- Seals a removable connector panel to its frame on a robot's pedestal, to IP54.
- The panel: flat steel, 208 x 281 mm, 6 mm thick, with 4 mm corners.
- The frame: flat painted steel with a window of 164 x 261 mm, centred on the panel.
- Six M5 screws pass through the joint, at x ±91 and y -125, 0 and 125 from the panel's centre. Their threads run right through the frame into the box behind it, and are sealed with medium thread lock.
- Tightened, the panel is to stand 1 mm off the frame. Neither has a stop of its own to hold it there.
- Opened whenever the batteries behind it are changed; 0 to 45 °C, dust and some splashing.
- Yearly need: 300.

Painted, laser-cut plates aren't flat enough to seal metal to metal, and six M5 screws can't press a hard gasket evenly. Closed-cell foam needs little force and soaks up no water. I take it 1.5 mm thick, so that the 1 mm gap squeezes it by a third.

The ring follows the panel outside and the frame's window inside. It is 22 mm wide at the sides and 10 mm at top and bottom. The screws pass through 10.5 mm holes in the wide sides, which leaves 3.75 mm of foam between each hole and the window, 2.5 times its thickness, so water along a screw can't creep across to the window. Thread lock keeps it from following the thread into the box, and must be renewed each time the panel is opened.

Foam alone can't hold the 1 mm gap. One tightened M5 pulls with 5 kN or more, while the whole ring needs only about 1 kN to give by a third, so with plain 5.5 mm holes the screws crush the foam around them and it stops springing back. Each hole is therefore wide enough for a plain M5 washer, 10 mm across and 1 mm thick, on which the panel comes to rest. I ask the panel's designer for these six washers, glued to the back of the panel in line with its holes, or they drop out, perhaps into the box, when it is opened.

One steel-rule die cuts outline, window and holes in a stroke. A single piece has no joints at the corners and lifts off with the panel.

CAD program (build123d, mm):

```python
"""Panel gasket."""

from build123d import *

FOAM = 1.5
WASHER_HOLE = 10.5  # round a plain M5 washer, 10 across and 1 thick, on which the panel rests


def grid(xs, ys):
    return [(x, y) for x in xs for y in ys]


def outline(points, radius=0):
    """A polygon with round corners; a third number gives a corner its own radius."""
    with BuildSketch() as sketch:
        with BuildLine():
            Polyline(*[p[:2] for p in points], close=True)
        make_face()
        for x, y, r in [(*p, radius)[:3] for p in points]:
            if r:
                fillet(sketch.vertices().sort_by_distance((x, y, 0))[0], r)
    face = sketch.face()
    return face if face.normal_at().Z > 0 else -face


def rectangle(x0, x1, y0, y1, r=0):
    return outline([(x0, y0), (x1, y0), (x1, y1), (x0, y1)], r)


FRAME_WINDOW = (164, 261)
PANEL_HEIGHT = 281
PANEL_WIDTH = 208
PANEL_SCREWS = grid((-91, 91), (-125, 0, 125))


def with_holes(face, *holes):
    """A flat outline less (diameter, points) holes."""
    with BuildSketch() as sketch:
        add(face)
        for d, points in holes:
            with Locations(*points):
                Circle(d / 2, mode=Mode.SUBTRACT)
    return sketch.face()


def centred(length, width, r):
    return rectangle(-length / 2, length / 2, -width / 2, width / 2, r)


with BuildPart() as gasket:
    extrude(with_holes(centred(PANEL_WIDTH, PANEL_HEIGHT, 4), (WASHER_HOLE, PANEL_SCREWS)), FOAM)
    extrude(centred(*FRAME_WINDOW, 2), FOAM, mode=Mode.SUBTRACT)

result = gasket.part
```
